An inductive switch on a moving gantry must find the end of its track by sensing a part fixed to the rail. Take as datum the point midway between two M6 threads in the rail head's upright side, 36 mm apart along the rail, 12 mm deep and 7.5 mm above the head's lower edge. The switch looks down, is 12 mm across and senses within 4 mm. Its axis passes 20.5 mm out from the rail's side, and its face 9.5 mm above the datum. It must respond 30 mm before the datum and stay on until the gantry stops, 6 mm before it. Roller studs pass 10.5 mm above the datum. There is cutting dust, and no load but a stray knock. The yearly need is 240.

Any flat steel face will trip the switch, so this is a length of 30 x 15 mm bright S235 bar, sawn, drilled, tumbled and blackened.

Its 15 mm height is centred on the screws. The top lies 7.5 mm above the datum, which leaves 2 mm to the switch, half its sensing distance, and 3 mm under the roller studs.

The bar reaches 30 mm out from the rail. The switch's face covers 14.5 to 26.5 mm, so it always looks at solid steel.

At 60 mm long the block begins 30 mm before the datum, where the signal is wanted, and runs on well past the stopping point. Being symmetrical, it serves either direction and cannot be fitted the wrong way round. Two M6 x 40 screws pass through 6.6 mm holes and enter the rail by 10 mm.

The model, in CadQuery:

```python
"""Trip block."""

import cadquery as cq

CLEAR = {3: 3.4, 4: 4.5, 5: 5.5, 6: 6.6, 8: 9, 10: 11, 12: 13.5}


def both(half, middle=0):
    return (middle - half, middle + half)


TRIP_H = 15
TRIP_W = 30
TRIP_SCREWS = both(18)

trip = (
    cq.Workplane("XZ")
    .rect(60, TRIP_H)
    .pushPoints([(x, 0) for x in TRIP_SCREWS])
    .circle(CLEAR[6] / 2)
    .extrude(-TRIP_W)
)

result = trip
```
